Needed: 2,400 a year of a threaded seat that connects a floor track's rail to the levelling foot below it.

- Its top bears under the rail, 57 mm above the floor where a cross tie lies between and 59 mm where none does
- Two M4 countersunk screws come down through the rail, 15 mm to each side of the foot's axis along the rail; they reach up to 13 mm below the seat's top
- The foot has an M8 thread whose upper end stands 55 mm above the floor when drawn in
- The foot must screw out by 12 mm and still hold
- A 4 mm lock nut sits below the seat, above the foot's hexagon, which ends 15 mm from the floor
- Flat room under the tie: 47 mm along the rail
- Load on one foot: 300 N
- Indoor floors, sometimes damp

Thread length decides the height. Without a tie the block hangs from 59 mm, and the foot's end starts at 55 mm. A 25.4 mm high block has 21.4 mm of engagement, and 9.4 mm remains after the foot is screwed out by 12 mm. The same bar laid flat, 15.88 mm high, would lose the foot altogether.

So the block is a 40 mm length sawn from 15.88 x 25.4 mm flat bar in 6061-T6. Only the ends are cut, which suits thousands a year without a tool. Holes are drilled and tapped in a jig.

The M8 thread goes right through. The two M4 threads are blind and 15 mm deep, so a 13 mm reach never bottoms. The 40 mm length leaves 5 mm beyond each M4 axis and fits the 47 mm flat under the tie. Tumbling removes the burrs, and the aluminium stays bare.

The model, in OpenSCAD:

```openscad
// Foot block. The nut of a rail's two screws and of the levelling foot under them.

$fn = 96;

PLATE_16 = 15.88;
PITCH = 0.7;      // M4
TAP_DRILL = 3.3;  // M4
TIE_SCREW = 15;
FOOT_BLOCK = [40, PLATE_16, 25.4];

length = FOOT_BLOCK[0];
width = FOOT_BLOCK[1];
height = FOOT_BLOCK[2];
eps = 0.01;

// Holes into the top face; at a thread's major diameter they are tapped through.
module drill(d, depth) {
    translate([0, 0, -depth])
        cylinder(d = d, h = depth + eps);
}

// Blind threads, drilled three pitches deeper.
module tap(m, depth) {
    drill(m, depth);
    drill(TAP_DRILL, depth + 3 * PITCH);
}

difference() {
    translate([-length / 2, -width / 2, -height])
        cube([length, width, height]);

    drill(8, height + eps);

    for (k = [-1, 1])
        translate([k * TIE_SCREW, 0, 0])
            tap(4, 15);
}
```
